This piece joins the two shoulder axes of a robot's arm: one shaft swings it, and it carries the drive that lifts the arm sideways.

Datum: where the axes cross; x outward along the shaft, y aft along the drive.

- Shaft: 30 mm, end face at x −46, spigot 13.96 × 3 mm. Three 3 mm dowels stand out 4 mm on a 24 mm circle. Six M3 × 50 screws on that circle, one straight aft, with the dowels midway between them and one dowel straight up (down on the other arm), pass through the shaft, with 45 mm between their heads and a hub 38 mm inboard of the end face.
- Drive: 60 mm across, from y 32 forward to −37. At y 32: pilot 38.96 × 2 mm, four 3.4 mm holes on a 54 mm circle at 45°; their M3 threads start 11.5 mm deeper and take M3 × 20 screws.
- Its plugs leave toward −x between y −26 and −35.
- The arm turns behind y 38.
- A cable clip with an M4 screw is needed beside the plugs, on either arm.
- Peak torque: 40 N m about each axis.
- 200 a year.

Two faces at right angles call for an L: a plate across the drive's end and a wall on the shaft. It is milled in one piece from 7075-T6 and anodised.

The plate is 5 mm thick, which leaves 1 mm to the turning arm; the drive's screw heads sink 3.2 mm into it. Where it meets the wall it is 40 mm high, and the shaft's 40 N m twists it there: 40,000 / (0.307 × 40 × 5²) = 130 MPa of shear. That is acceptable in 7075 and leaves little margin in 6061.

The wall is 14 mm thick, half of it under the long screws' heads and half a counterbore. It passes the drive with 2 mm of clearance and ends at y −20, so the plugs come out past it.

That end face has two M4 threads, 14 mm above and below the axis. One serves each arm, so a single piece fits both sides.

The part in FreeCAD (millimetres):

```python
"""Shoulder bracket."""

import math
import FreeCAD as App
import Part
from FreeCAD import Vector

X, Y, Z = Vector(1, 0, 0), Vector(0, 1, 0), Vector(0, 0, 1)
SHOULDER_X = 268
PITCH = {2: 0.4, 2.5: 0.45, 3: 0.5, 4: 0.7, 5: 0.8, 6: 1}
CLEARANCE = {2: 2.4, 2.5: 2.9, 2.9: 3.4, 3: 3.4, 4: 4.5, 5: 5.5, 6: 6.6}
HEAD = {2: 3.8, 2.5: 4.5, 2.9: 5.5, 3: 5.5, 4: 7, 5: 8.5, 6: 10}
LEAD_IN = 0.4
DOWEL_PLAY = 0.03  # an oversize reamer, in the piece that slides onto the dowels


def circle_points(centre, u, v, d, angles):
    return [centre + u * (d / 2 * math.cos(math.radians(a))) + v * (d / 2 * math.sin(math.radians(a))) for a in angles]


NOSE_LIP = 2
RING_PILOT = 1.5  # the ring gear centres the nose on the housing
HUB_ANGLES = range(0, 360, 60)
PLANET_ANGLES = (90, 210, 330)
CORNER_ANGLES = (45, 135, 225, 315)

SMALL = dict(roller_width=8, dowel=(3, 8), plate=5, hub=31.6, hub_circle=24, hub_screw=3, hub_thread=5,
             mount_circle=54, mount_screw=(3, 20, 1.8))
PLATE = SMALL["plate"]

SHOULDER_SEAT = Vector(178 - SHOULDER_X, 0, 0)
SHAFT_SPIGOT = 14
BRACKET_X = -46
BRACKET_WALL = 14
BRACKET_HALF = 20
SHAFT_LENGTH = BRACKET_X - SHOULDER_SEAT.x - PLATE - 1
ARM_ROLL_SEAT = Vector(0, 32, 0)
CLIP_BAND = 1.2


def belt(circles, y):
    """The outline that runs anticlockwise round circles (x, z, radius); it passes inside those with a negative radius."""
    spans = []
    for (xa, za, ra), (xb, zb, rb) in zip(circles, circles[1:] + circles[:1]):
        a, b = Vector(xa, y, za), Vector(xb, y, zb)
        heading = math.atan2(zb - za, xb - xa) + math.asin((ra - rb) / (b - a).Length)
        way = Vector(math.cos(heading), 0, math.sin(heading))
        side = Vector(math.sin(heading), 0, -math.cos(heading))
        spans.append((a + side * ra, b + side * rb, way, b, abs(rb)))
    edges = []
    for (start, end, way, centre, r), (onward, _, next_way, _, _) in zip(spans, spans[1:] + spans[:1]):
        edges.append(Part.LineSegment(start, end).toShape())
        if r:
            middle = centre + (way - next_way).normalize() * r
            edges.append(Part.Arc(end, middle, onward).toShape())
    return Part.Face(Part.Wire(edges))


def holes(points, way, d, start, end):
    """A cylinder at each point, from start to end along way."""
    return [Part.makeCylinder(d / 2, end - start, p + way * start, way) for p in points]


def bores(points, way, d, depth):
    """Seats with a lead-in, sunk into the face that looks along way."""
    lead_ins = [Part.makeCone(d / 2, d / 2 + LEAD_IN, LEAD_IN, p - way * LEAD_IN, way) for p in points]
    return holes(points, way, d, -depth, 0) + lead_ins


def clearance(points, way, d, grip, sink):
    return holes(points, way, CLEARANCE[d], 0, grip) + holes(points, way, HEAD[d] + 0.6, grip, grip + sink)


def tapped(points, way, d, length, grip):
    """Threads go two pitches past the screw's tip, and the tap drill two more."""
    depth = length - grip + 2 * PITCH[d]
    return holes(points, way, d, -depth, 0) + holes(points, way, d - PITCH[d], -depth - 2 * PITCH[d], -depth)


def slid_on(points, way, d, length):
    """Holes of the piece that slides onto pressed dowels."""
    depth = length / 2 + 0.5
    return holes(points, way, d + DOWEL_PLAY, -depth, depth)


def drive_seat(seat):
    """Pilot bore and screw holes in the plate that carries a drive."""
    size, _, under_head = SMALL["mount_screw"]
    front = -NOSE_LIP - SMALL["roller_width"] - RING_PILOT
    points = circle_points(seat + Y * front, -X, Z, SMALL["mount_circle"], CORNER_ANGLES)
    pilot = SMALL["hub"] + 7.4
    return bores([seat], -Y, pilot, PLATE) + clearance(points, Y, size, under_head - front, PLATE - under_head)


back = ARM_ROLL_SEAT.y + PLATE
outline = belt([(0, 0, 32), (-31, BRACKET_HALF + 7, -7), (BRACKET_X, BRACKET_HALF, 0), (BRACKET_X, -BRACKET_HALF, 0), (-31, -BRACKET_HALF - 7, -7)], back)
bracket = outline.extrude(Vector(0, -PLATE, 0))
wall_width = 2 * BRACKET_HALF - 1
wall = Part.makeBox(BRACKET_WALL, ARM_ROLL_SEAT.y + BRACKET_HALF, wall_width, Vector(BRACKET_X, -BRACKET_HALF, -wall_width / 2))
bracket = bracket.fuse(wall).removeSplitter()

cuts = drive_seat(ARM_ROLL_SEAT)
cuts += bores([Vector(BRACKET_X, 0, 0)], -X, SHAFT_SPIGOT, BRACKET_WALL)

# Through the bracket and the shaft into the hub
shaft_grip = 50 - SMALL["hub_thread"]
shaft_bolts = circle_points(SHOULDER_SEAT + X * (PLATE + 1), Y, Z, SMALL["hub_circle"], HUB_ANGLES)
cuts += clearance(shaft_bolts, X, SMALL["hub_screw"], shaft_grip, SHAFT_LENGTH + BRACKET_WALL - shaft_grip)

# They clock the link, and carry the peak torque should the screws' friction give
shaft_dowels = circle_points(Vector(BRACKET_X, 0, 0), Y, Z, SMALL["hub_circle"], PLANET_ANGLES)
cuts += slid_on(shaft_dowels, X, *SMALL["dowel"])

clip_points = [Vector(BRACKET_X + 5, -BRACKET_HALF, z) for z in (-14, 14)]  # one for each arm
cuts += tapped(clip_points, -Y, 4, 8, 2 * CLIP_BAND)

result = bracket.cut(cuts).removeSplitter()
Part.show(result)
```
